Two small motors stand side by side in cradles, and one part must keep both from sliding out backwards. Datum: the plane of the motors' end caps, midway between their axes.

The axes are 28 apart. Each end cap has a round boss 6.1 across and 1.5 high on its axis. Solder tags 0.4 thick and 3 long stand 6.6 above and below each axis. A capacitor 4.4 across is soldered between them later, centred on the axis; it starts 1.75 behind the end cap.

At the datum a post of the gear case, 4.8 across, ends level with the end caps and takes a single 2.3 tapping screw.

Each motor weighs 17 g. For the toy's 850 mm drop, count on 200 g of deceleration: 33 N from each motor. Yearly need: 100,000.

One screw in the middle and a motor at each end make this a bar loaded like a balance beam: 33 N × 14 mm = 462 N·mm at the screw hole. A plain ABS strip 10.4 wide and 1.6 thick would see about 139 MPa there and break.

Two ribs, 5 mm high and about 1.25 thick along the edges, bring it down to about 20 MPa. They leave room between them for the screw's head and driver, and fall off toward their ends, which stop 1.5 mm short of the motors' axes, beside the capacitors.

The width of 10.4 mm keeps 1.2 mm from the tags above and below. The 1.6 mm plate stays just under the capacitors. Two 6.3 mm holes drop over the motors' bosses, so the bar cannot turn on its single screw. It is injection moulded, with ribs and holes all in the direction of draw.

CAD program (CadQuery, mm):

```python
"""Motor clamp. A ribbed bar across both motors' end caps, between their tags."""

import math

import cadquery as cq

THIN = 1.6  # small mouldings
RIB = 1.3
PLAY = 0.1  # a side, between mouldings
LEAST_DRAFT = 0.6
CLEAR = 2.6
MOTOR_X = 14
MOTOR_BOSS = 6.1
CLAMP_W = 10.4
CLAMP_RIB = (25, 5)


def stiffeners(long, high, bar):
    """Two ribs that stand on z = 0 along the edges of a bar of that width, and fall toward their ends."""
    y = RIB / 2 + PLAY - bar / 2
    top = (RIB - PLAY) / 2
    foot = top + high * math.tan(math.radians(LEAST_DRAFT))
    fall = high / math.tan(math.radians(32))
    section = (
        cq.Workplane("YZ")
        .polyline([(y - foot, 0), (y + foot, 0), (y + top, high), (y - top, high)])
        .close()
        .extrude(long, both=True)
    )
    rib = (
        cq.Workplane("XZ")
        .polyline([(-long / 2, 0), (long / 2, 0), (long / 2 - fall, high), (fall - long / 2, high)])
        .close()
        .extrude(bar)
        .intersect(section)
    )
    return rib.mirror("XZ", union=True)


clamp = (
    cq.Workplane("XY")
    .slot2D(2 * MOTOR_X + CLAMP_W, CLAMP_W)
    .circle(CLEAR / 2)
    .pushPoints([(-MOTOR_X, 0), (MOTOR_X, 0)])
    .circle(MOTOR_BOSS / 2 + PLAY)
    .extrude(THIN)
    .union(stiffeners(*CLAMP_RIB, CLAMP_W).translate((0, 0, THIN)))
)

result = clamp
```
